Three coil springs, one inside another, push on this piston in a robot's balancer, and it passes their force to a central pull rod.

The datum is the plane where the outer spring ends; distances run toward the rod's far end. The outer spring is 246 mm outside and 194 inside, and ends at 0. The middle one is 186 and 146, and ends at 6. The inner one is 138 and 106, and ends at 12. The rod's face, 40 mm across with an M20 thread, meets the piston at 16. Each spring must be kept central.

At full stroke the springs give 40 kN together. The can's bore is 260 mm, and its lid lies 23 mm on the other side of the datum. The piston moves 133 mm, dry, and does not touch the can. We take 1,500 a year.

Three stepped seats on a thick disc are easy to cast and slow to turn from solid, so the piston is sand cast in ductile iron. The seats stay as cast.

They step by 6 mm, and each step centres a spring by its bore: 192 mm in 194, 144 in 146, and the hub's 102 in 106. The rim is 239 mm across, so it keeps 10 mm from the can all round.

Only the two end faces and the screw's hole are machined. The hub's face meets the rod squarely, 16 mm from the datum. The back lies 18 mm on the other side, 5 short of the lid. A counterbore 33 mm wide and 20 deep sinks the head of an M20 screw flush there. It leaves a floor of 14 mm under the 30 mm head, where 40 kN shears π × 30 × 14 = 1,320 mm² at 30 MPa.

The model, in OpenSCAD:

```openscad
// Piston. The datum is z = 0 and +z points to the lid, so distances toward the rod's far end are negative here.

$fn = 360;
eps = 0.01;

STOCK = 3;
CLEAR = 22;  // M20
SPRING_STEP = 6;
SPRING_SEATS = [[51, -2 * SPRING_STEP], [70, -2 * SPRING_STEP], [72, -SPRING_STEP], [94, -SPRING_STEP], [96, 0]];
TOP = 18;
BOTTOM = -16;
PISTON = concat(
    [[0, BOTTOM - STOCK], [48, BOTTOM - STOCK]],
    SPRING_SEATS,
    [[119, 0], [119.5, TOP + STOCK], [0, TOP + STOCK]]
);
SINK_D = 33;
SINK_DEPTH = 20;
HOLE_DEPTH = 15;

// stock taken off a round face
module face(d) {
    cylinder(d = d, h = STOCK + 1);
}

// a bore that goes down from its mouth on z = 0
module bore(d, depth) {
    translate([0, 0, -depth]) cylinder(d = d, h = depth + eps);
}

difference() {
    rotate_extrude() polygon(PISTON);

    translate([0, 0, TOP]) {
        face(246);
        bore(SINK_D, SINK_DEPTH);
    }
    translate([0, 0, BOTTOM]) rotate([180, 0, 0]) {
        face(106);
        bore(CLEAR, HOLE_DEPTH);
    }
}
```
